The end of a robot's axle and its lock nut stick out of the wheel and need a cover that can rub along a wall without harm. The datum is the wheel's outer face. On it stands a 54 mm boss, 4 mm high. The nut, 32 mm across, reaches 9.6 mm and the fixed axle 12 mm, while the cover turns with the wheel. Three M4 threads wait on a 98 mm circle, and other screw heads begin outside 147 mm. The cover may stand out 25 mm at most, to keep the robot narrow. It sees sun, grit and splash. Forty are needed a year.

Acetal slides well and has no paint to lose, so it suits a part that rubs along walls. At 40 a year I turn it from black rod instead of paying for a mould.

The inside follows what it covers. A 54.4 mm recess centres it on the boss, and a 36 mm pocket, reaching 14 mm from the wheel's face, clears the nut by 2 mm all round and the axle's end by 2 mm. That matters because the cap turns and they do not. A 6 mm end wall makes the total 20 mm.

Outside, a cone from 82 mm down to 54 mm lets an edge slide off instead of catching. The 108 mm flange is 3 mm thick and carries the three screws, whose heads stay low beside the cone.

The part in CadQuery (millimetres):

```python
"""Hub cap. z runs outward along the axle from the middle of the tyre; the wheel's outer face is z = 44."""

from math import cos, radians, sin
import cadquery as cq

CLEAR = {3: 3.4, 4: 4.5, 5: 5.5, 6: 6.6, 8: 9}  # clearance holes
FLANGE_HALF = 44
LIP_T = 3
COVER_BOSS_D = 54
WAVE_SPRING = (34, 41, 1.5)
CAP_PCD = 98
CAP_SCREWS = 3
CAP_FLANGE_D, CAP_FOOT_D, CAP_TIP_D, CAP_TIP, CAP_ROOM = 108, 82, 52, 64, (36, 58)


def polar(r, angle):
    return (r * cos(radians(angle)), r * sin(radians(angle)))


def bolt_circle(pcd, count, start=0):
    return [polar(pcd / 2, start + 360 * k / count) for k in range(count)]


def turned(*profile):
    """A piece turned about z from its half section, as radius and place."""
    return cq.Workplane("XZ").polyline(profile).close().revolve(360, (0, 0, 0), (0, 1, 0))


HUB_CAP_SCREWS = bolt_circle(CAP_PCD, CAP_SCREWS, 30)
COVER_LIP = FLANGE_HALF + WAVE_SPRING[2]
COVER_TOP, CAP_FLANGE_TOP = COVER_LIP + 2.5, FLANGE_HALF + LIP_T
CAP_OUTSIDE = [(CAP_TIP_D / 2 - 2, CAP_TIP), (CAP_TIP_D / 2 + 1, CAP_TIP - 1), (CAP_FOOT_D / 2, CAP_FLANGE_TOP), (CAP_FLANGE_D / 2, CAP_FLANGE_TOP), (CAP_FLANGE_D / 2, FLANGE_HALF)]
CAP_INSIDE = [(COVER_BOSS_D / 2 + 0.2, FLANGE_HALF), (COVER_BOSS_D / 2 + 0.2, COVER_TOP + 1), (CAP_ROOM[0] / 2, COVER_TOP + 1), (CAP_ROOM[0] / 2, CAP_ROOM[1])]

cap = (
    turned((0, CAP_TIP), *CAP_OUTSIDE, *CAP_INSIDE, (0, CAP_ROOM[1]))
    .copyWorkplane(cq.Workplane("XY", origin=(0, 0, CAP_FLANGE_TOP)))
    .pushPoints(HUB_CAP_SCREWS)
    .hole(CLEAR[4])
)

result = cap
```
